Along each side of a patient table, this panel hides the edge of a 20 mm steel plate and holds a few fittings, 300 panels a year. Take x from the joint with the panel in front and z from the plate's underside: the plate runs to x = 446, a bumper behind it to 466, and a beam slides past above z = 15. On the outside sit an M6 bonding pin at (94, −28), a foot-switch socket with an M12 stud at (349, −10), and a 120 mm accessory rail at z = −44 on two spacers at x = 254 and 324, each with two M6 screws 20 mm apart; staff knock against it and wipe it down. The rail gets its earth through the panel, from a wire on the bonding pin.

The fittings all need thread in the panel itself, so I choose 8 mm 6061 plate, laser-cut and powder coated. The coat would cut off the rail's earth, so both faces are masked under the pin and the spacers, and the threads are plugged. Thinner sheet would need inserts behind every stud.

It runs from 1 mm behind the joint to x = 466, flush with the bumper, and from z = −70 to 13, which leaves 2 mm under the sliding beam. The lower rear corner is where people walk round the table, so it gets a radius of 70 mm.

Two countersunk M5 screws, near the ends, go into the plate's edge. I countersink their holes from both faces. Each sink is just under 3 mm deep, so over 2 mm of straight hole remains. All threads run right through. Either face can then be the outside, and the same panel fits the left and the right of the table.

A blank could neither be screwed to the plate nor hold a fitting, so the model below has all these holes: two of 5.5 mm at x = 44 and 409, z = 5, sunk to 11.2 mm from both faces; M6 threads at (94, −28) and, for the rail, at x = 244, 264, 314 and 334, z = −44; and an M12 thread at (349, −10). It shows the threads at their full diameter; they are drilled 5 and 10.2 mm before tapping.

The model, in CadQuery:

```python
"""Rear skirt. The joint lies at x = 1996, the plate's underside at z = 800, and the panel's middle at y = 0."""

import cadquery as cq

FRAME_X = (946, 2462)
SKIRT_Z = (730, 813)
SKIRT_T = 8
SKIRT_SEAM = 1996
PLATE_Z = 800

# Holes, with x from the joint and z from the plate's underside
SCREWS = ((44, 5), (409, 5))  # M5, countersunk
THREADS = ((94, -28, 6, 5), (349, -10, 12, 10.2), *[(x, -44, 6, 5) for x in (244, 264, 314, 334)])  # x, z, thread and its drill, for pin, socket and rail

low, high = SKIRT_Z
length = FRAME_X[1] - (SKIRT_SEAM + 1)

panel = (
    cq.Workplane("XZ", origin=(SKIRT_SEAM + 1, 0, low))
    .rect(length, high - low, centered=False)
    .extrude(SKIRT_T / 2, both=True)
    .edges("|Y and (<X or >Z)")
    .fillet(2)
    .edges("|Y and >X and <Z")
    .fillet(70)
)

# sunk from both faces, so that the panel fits either side of the table
front = cq.Workplane("XZ", origin=(SKIRT_SEAM, -SKIRT_T / 2, PLATE_Z))
back = cq.Workplane("ZX", origin=(SKIRT_SEAM, SKIRT_T / 2, PLATE_Z))
panel = panel.copyWorkplane(front).pushPoints(SCREWS).cskHole(5.5, 11.2, 90)
panel = panel.copyWorkplane(back).pushPoints([(z, x) for x, z in SCREWS]).cskHole(5.5, 11.2, 90)

# Threads are plain, at their major diameter
for x, z, tap, _ in THREADS:  # right through
    panel = panel.copyWorkplane(front).pushPoints([(x, z)]).hole(tap)

result = panel
```
